Lengthwise rib in the bilge of a small survey boat, one on each side, centred 90 mm off the centreline. It carries the equipment trays and sets the distance between the bulkheads. y runs forward from the transom, z up from the skegs' heels, in mm.

- ASA hull, inner face, 95 mm off the centreline: z 139 at y 132, 133 at 190, 117 at 250, 102 at 340 to 430, 109 at 560, 132 at 696. Athwart it is level at y 132, and falls toward the keel by 18 degrees at 430 and 25 at 696. Its height varies by some tenths.
- Aft of y 128 it stands on a plate whose top is at z 147.2.
- Bulkheads, 3 thick, at y 112 and 690, with round-topped notches 10.4 wide, open below, straight up to z 161.5 aft and 145.5 forward.
- Tray undersides and M4 screws: z 178 (y 240, 334); z 134 (y 372, 468); z 160 (y 504).
- A battery, 130 long, is lowered blind onto the middle tray at y 420; with payload, 48 N per rib.
- A 5 mm skeg dowel rises to z 147.2 at y 160.
- Bilge water must cross near y 420.
- 240 a year.

It is a flat profile, routed, with holes drilled into its edges. I take 10 mm ASA, which bonds to the hull. The thickness fits the bulkheads' notches with 0.2 mm a side, and leaves 2.5 mm of wall beside the 5 mm holes for the trays' threaded inserts.

The sole follows the hull, with 0.2 mm for adhesive at its outboard edge. It is cut square, so at its inboard edge the gap grows to 4.9 mm at the forward end; a gap-filling methacrylate adhesive has to fill this wedge. Tenons at both ends pass through the bulkheads and stand 3 mm proud; their shoulders set the spacing. They stop 3.5 mm below where the notches round off, which clears the radius in the shoulders' corners; with the rib centred, the round top leaves another 1.4 mm, which takes up the hull's scatter.

The top edge steps to the three tray heights. The battery's notch has 4 mm of play at each end and slopes out over another 9 mm, so a pack lowered blind finds its seat.

A half-round opening of 8 mm radius in the sole lets bilge water across. Two slots, 84 x 30 and 100 x 24 mm, save about 50 g. Inner corners have 3.5 mm radii for the cutter.

The part in FreeCAD (millimetres):

```python
"""Stringer. Its tenons set the bulkheads, and its notch leads the pack to its seat; its own x and y are the boat's y and z."""

import math
import FreeCAD as App
import Part
from FreeCAD import Vector

SHEER = 266
SKIN = 3.2
WATERLINE = SHEER - 90
KEEL_ROUND = 40
RUN_DEPTH = 130
LINES = (  # station, keel below the sheer, deadrise
    (-20, RUN_DEPTH, 0), (130, RUN_DEPTH, 0), (190, 140, 3), (250, 162, 9), (340, 185, 16), (430, 190, 20),
    (560, 189, 24), (700, 169, 27), (820, 143, 29), (920, 118, 30), (1010, 87, 30), (1120, 32, 30))
RUN_Z = SHEER - RUN_DEPTH
BOND = 0.2
BULKHEAD_T, AFT_BULKHEAD, FORE_BULKHEAD = 3, 112, 690
BAY_START = AFT_BULKHEAD + BULKHEAD_T
LIMBER_D, ROUTED_R = 16, 3.5
DOUBLER = ((80, 25), (92, 36), (172, 36), (172, 128))
DOUBLER_T = 8
DOUBLER_Z = RUN_Z + SKIN
DOUBLER_TOP = DOUBLER_Z + DOUBLER_T
STRINGER_X, STRINGER_T, TENON_L, TENON_TOPS = 90, 10, 6, (158, 142)
POWER_FLOOR, BATTERY_FLOOR, CONTROL_FLOOR = WATERLINE + 2, 134, 160
BATTERY_PLAY, BATTERY_LEAD_IN = 4, 9  # at each end of the pack, in the stringers' notch
INSERT_D, INSERT_DEEP, STRINGER_WINDOWS = 5, 10, (((290, 143), (84, 30)), ((570, 134), (100, 24)))
DOWEL_YS = (45, 160)
DOWEL_L = 24
DOWEL_HOLE = 5.1
DOWEL_ENDS = (DOUBLER_TOP - DOWEL_L - 1, DOUBLER_TOP + 1)  # floors of their holes in skeg and stringer
POWER_SCREW_YS = (240, 334)
CONTROL_SCREW_Y = 504
BATTERY = (200, 130, 115)
BATTERY_Y = 420
BATTERY_SCREW_YS = (372, 468)
TRANSDUCER_Y = 420


def tan(angle):
    return math.tan(math.radians(angle))


def fair(y, column):
    """A column of the hull's lines between the stations, on a curve that never overshoots them."""
    ys, values = [row[0] for row in LINES], [row[column] for row in LINES]
    rates = [(values[k + 1] - values[k]) / (ys[k + 1] - ys[k]) for k in range(len(ys) - 1)]
    slopes = [rates[0], *(2 * p * q / (p + q) if p * q > 0 else 0 for p, q in zip(rates, rates[1:])), rates[-1]]
    k = min(max(sum(station <= y for station in ys) - 1, 0), len(rates) - 1)
    step = ys[k + 1] - ys[k]
    t = (y - ys[k]) / step
    return (1 - t) ** 2 * ((1 + 2 * t) * values[k] + t * step * slopes[k]) + t * t * ((3 - 2 * t) * values[k + 1] + (t - 1) * step * slopes[k + 1])


def bottom(x, y, wall=0.0):
    """Height of the hull's bottom, or of a skin that lies wall inside it."""
    def height(u, v):
        return SHEER - fair(v, 1) + tan(fair(v, 2)) * (math.hypot(u, KEEL_ROUND) - KEEL_ROUND)
    return height(x, y) + wall * math.hypot(1, height(x + 0.5, y) - height(x - 0.5, y), height(x, y + 0.5) - height(x, y - 0.5))


def stringer_inserts():
    return [*((y, POWER_FLOOR) for y in POWER_SCREW_YS), *((y, BATTERY_FLOOR) for y in BATTERY_SCREW_YS), (CONTROL_SCREW_Y, CONTROL_FLOOR)]


def slot(at, size):
    """A round-ended window through the stringer, size overall."""
    x, y = at
    r = size[1] / 2
    c = size[0] / 2 - r
    a, b = Vector(x - c, y - r, 0), Vector(x + c, y - r, 0)
    d, e = Vector(x + c, y + r, 0), Vector(x - c, y + r, 0)
    wire = Part.Wire([
        Part.LineSegment(a, b).toShape(),
        Part.Arc(b, Vector(x + c + r, y, 0), d).toShape(),
        Part.LineSegment(d, e).toShape(),
        Part.Arc(e, Vector(x - c - r, y, 0), a).toShape()])
    return Part.Face(wire).extrude(Vector(0, 0, STRINGER_T))


aft, fore, step = BAY_START - TENON_L, FORE_BULKHEAD + TENON_L, DOUBLER[-1][1] + ROUTED_R + 0.5
seat = BATTERY[1] / 2 + BATTERY_PLAY
hollows = [(FORE_BULKHEAD, TENON_TOPS[1]), (BATTERY_Y + seat, BATTERY_FLOOR), (BATTERY_Y - seat, BATTERY_FLOOR), (BAY_START, TENON_TOPS[0]), (step, DOUBLER_TOP)]

sole_points = [Vector(y, bottom(STRINGER_X + STRINGER_T / 2, y, SKIN + BOND), 0) for y in (step + (fore - step) * k / 24 for k in range(25))]
sole = Part.BSplineCurve()
sole.interpolate(sole_points)
corners = [(fore, TENON_TOPS[1]), hollows[0], (FORE_BULKHEAD, CONTROL_FLOOR), (BATTERY_Y + seat + BATTERY_LEAD_IN, CONTROL_FLOOR), *hollows[1:3],
           (BATTERY_Y - seat - BATTERY_LEAD_IN, POWER_FLOOR), (BAY_START, POWER_FLOOR), hollows[3], (aft, TENON_TOPS[0]), (aft, DOUBLER_TOP), hollows[4]]
top = Part.makePolygon([sole_points[-1], *(Vector(x, y, 0) for x, y in corners), sole_points[0]])
outline = Part.Wire([sole.toShape(), *top.Edges])
stringer = Part.Face(outline).extrude(Vector(0, 0, STRINGER_T))

hollow_middles = [Vector(x, y, STRINGER_T / 2) for x, y in hollows]
stringer = stringer.makeFillet(ROUTED_R, [
    e for e in stringer.Edges if any(e.CenterOfMass.distanceToPoint(p) < 0.001 for p in hollow_middles)])

cuts = [Part.makeCylinder(LIMBER_D / 2, STRINGER_T, Vector(TRANSDUCER_Y, bottom(STRINGER_X, TRANSDUCER_Y, SKIN), 0))]
for at, size in STRINGER_WINDOWS:
    cuts.append(slot(at, size))
for y, z in stringer_inserts():
    cuts.append(Part.makeCylinder(INSERT_D / 2, INSERT_DEEP, Vector(y, z, STRINGER_T / 2), Vector(0, -1, 0)))
cuts.append(Part.makeCylinder(DOWEL_HOLE / 2, DOWEL_L, Vector(DOWEL_YS[1], DOWEL_ENDS[1], STRINGER_T / 2), Vector(0, -1, 0)))
for tool in cuts:
    stringer = stringer.cut(tool)

result = stringer
Part.show(result)
```
